Please design the member that closes the hinge end of the boarding ramp and ties its fifteen stringers together.

Measure from the hinge axis, along the ramp and square to it. The stringers are aluminium box tubes, 50 mm deep and 25 wide. They end 60 mm from the axis, with their tops 20 mm below it. They are spread over the ramp's full width of 2,250 mm. A flat slat lies on top, from 35 mm outward, and carries the four hinges at 337 and 867 mm either side of the middle.

The deck's front is a flat face 10 mm ahead of the hinge axis, from 15 to 90 mm below it. The ramp droops up to 17° and must not touch it. A quad's wheel of 1.5 kN can cross midway between two hinges. Salt water; 20 a year.

The widest span is the 674 mm between the two inner hinges, so the wheel gives at most 1.5 kN × 674 / 4 = 253 N m. A box tube 50 mm deep, 25 wide and 2 thick has a section modulus of 3,600 mm³, hence 70 MPa, about two thirds of what welded 6061 bears.

The depth matches the stringers, so their square ends butt on one flat face and the slat lies level. The 25 mm width fills the room from 60 back to 35 mm. At 17° of droop the lower rear corner then comes within 3 mm of the deck's front, so it can't be wider. It is the same size of box as the stringers, sawn square to 2,250 mm in 6061-T6. The ends stay open, so water runs out.

The part in FreeCAD (millimetres):

```python
"""Head tube, about its own middle: x runs along it, y along the ramp toward the hinge, z up. The hinge axis lies at y = 47.5, z = 45."""

import FreeCAD as App
import Part
from FreeCAD import Vector

RAMP_HALF = 1125
END_TUBE = (25, 50, 2)

width, height, wall = END_TUBE
start = -RAMP_HALF
end = RAMP_HALF

outside = Part.makeBox(end - start, width, height, Vector(start, -width / 2, -height / 2))
inside = Part.makeBox(end - start, width - 2 * wall, height - 2 * wall, Vector(start, wall - width / 2, wall - height / 2))

result = outside.cut(inside)
Part.show(result)
```
